The rolling seat of a rowing machine has two upright side plates, outer faces 106 mm apart and 186 mm long, which must stay parallel even when the rower's 1,080 N rests over one of them. One tie is wanted at each end, 40,000 a year. Taking the rail's centre as datum, an M8 roller axle passes through both plates 34.5 mm up and 26 mm in from their ends. The rail's top is at 20 mm, and outward flanges on the plates begin to bend at 63 mm. A roller 39 mm across turns on the axle between the plates.

The axle's bolt already clamps the plates, so the tie can share it and needs no fasteners of its own. It is a U that goes round the plates' ends: a web across the machine, and a leaf flat against each outer face with an 8.4 mm hole for the bolt. The broad leaves resist racking, which the bolt alone does poorly.

It is 2 mm S235, pierced, bent and parted in a progressive die, with the inside radius equal to the thickness, then powder coated.

The width of 38 mm fills the height available: it runs from 24 to 62 mm, 4 mm above the rail and 1 mm below the flanges' bends. The web stands 2 mm off the plates' ends, so the leaves seat on the faces first, and it clears the roller by 8.5 mm. The web also has one 5 mm hole.

The model, in CadQuery:

```python
"""Cross bracket.

The origin is the middle of the web's outer face, 43 mm above the rail's centre.
X points up on the machine, Y across it, and Z from the web along the leaves.
"""

import cadquery as cq

RAIL = (80, 40, 2)
SIDE_T = 3
SIDE_Y = 50
SIDE_HALF = 93
TREAD_D = 29
ROLLER_X = 67
ROLLER_Z = (RAIL[1] + TREAD_D) / 2
BRACKET_T, BRACKET_HIGH, BRACKET_Z, BRACKET_LEG = 2, 38, 43, 38

at = SIDE_Y + SIDE_T - BRACKET_T  # where the bends start
bend = 2 * BRACKET_T  # outer bend radius
inner, outer = at + BRACKET_T, at + bend
top = bend + BRACKET_LEG

# A web with a leaf bent up on both sides, at a radius of one thickness.
result = (
    cq.Workplane("YZ")
    .moveTo(-outer, top)
    .lineTo(-outer, bend)
    .tangentArcPoint((-at, 0), relative=False)
    .lineTo(at, 0)
    .tangentArcPoint((outer, bend), relative=False)
    .lineTo(outer, top)
    .lineTo(inner, top)
    .lineTo(inner, bend)
    .tangentArcPoint((at, BRACKET_T), relative=False)
    .lineTo(-at, BRACKET_T)
    .tangentArcPoint((-inner, bend), relative=False)
    .lineTo(-inner, top)
    .close()
    .extrude(BRACKET_HIGH / 2, both=True)
)

# Rounded leaf corners
result = result.edges("|Y and >Z and >X").fillet(18)
result = result.edges("|Y and >Z and <X").fillet(5)

# Hole in the web
result = result.cut(cq.Workplane("XY").center(9, 0).circle(5 / 2).extrude(BRACKET_T))

# Roller holes through both leaves
result = result.cut(
    cq.Workplane("XZ")
    .center(ROLLER_Z - BRACKET_Z, bend + SIDE_HALF - ROLLER_X)
    .circle(8.4 / 2)
    .extrude(outer + 1, both=True)
)
```
